The oval cam of a strain wave gear carries a thin ball bearing and floats on a hub at the motor shaft's end. Something must keep all three from sliding off.

- Datum: the hub's end face, a ring of 10 to 16 mm diameter. The shaft ends 0.3 mm below it.
- Cam and bearing end 0.05 mm below the datum and must keep that play. Together they can float up to 0.2 mm sideways off the shaft's axis.
- The cam is 29.8 by 30.8 mm across. The bearing's inner ring round it measures 31.6 by 32.6 mm outside; its outer ring starts at 40.2 mm and turns at another speed.
- An M4 button-head screw, head 7.6 × 2.2 mm, goes into the shaft and clamps the hub through this part.
- A wall lies 5.2 mm above the datum.
- Thrust up to 66 N toward that wall; greased; 1,500 rpm.
- 1,500 a year.

A flat washer does this job, turned and parted from free-cutting steel bar in one chucking, then tumbled and blackened.

Its diameter of 31.6 mm follows from the oval. On the short axis it covers most of the bearing's inner ring; on the long axis its flat face, inside a 0.2 mm broken edge, still overlaps that ring by about 0.2 mm when all is centred. It stays about 4 mm inside the outer ring, which turns at another speed. The cam's float of 0.2 mm and the washer's own 0.15 mm of play on the screw can together take away the overlap at one end of the long axis. The other end then gains as much, and on the short axis over 0.3 mm always remains, so the ring stays held.

The screw's head is 7.6 mm across, but the hub's bore is 10 mm and the shaft stands back. The clamp force must therefore cross a 1.2 mm gap through the disc itself, so the disc is 2.2 mm thick, nearly twice that lever. With the head on top it leaves 0.8 mm to the wall. A flat underside keeps the 0.05 mm of play, and the 4.3 mm hole clears the M4 screw.

The model, in build123d:

```python
"""Bearing retainer."""

from build123d import *

EDGE = 0.2  # broken edges
RETAINER_D, RETAINER_BORE, RETAINER_T = 31.6, 4.3, 2.2  # keeps the thin bearing on the cam, and the cam on its hub
RETAINER_OUTSIDE = [(RETAINER_D, RETAINER_T), (RETAINER_D, 0, EDGE)]
RETAINER_INSIDE = [(RETAINER_BORE, 0), (RETAINER_BORE, RETAINER_T)]


def chamfered(corners):
    """The (radius, z) points of a closed outline, with its chamfers cut."""
    points = [Vector(c[0] / 2, c[1]) for c in corners]
    out = []
    for k, (here, corner) in enumerate(zip(points, corners)):
        if len(corner) == 2:
            out.append(here)
        else:
            out += [here + (other - here).normalized() * corner[2] for other in (points[k - 1], points[(k + 1) % len(points)])]
    return [(p.X, p.Y) for p in out]


def half_section(corners):
    with BuildSketch(Plane.XZ) as section:
        with BuildLine():
            Polyline(chamfered(corners), close=True)
        make_face()
    return section.sketch


with BuildPart() as retainer:
    revolve(half_section(RETAINER_OUTSIDE + RETAINER_INSIDE), Axis.Z)

result = retainer.part
```
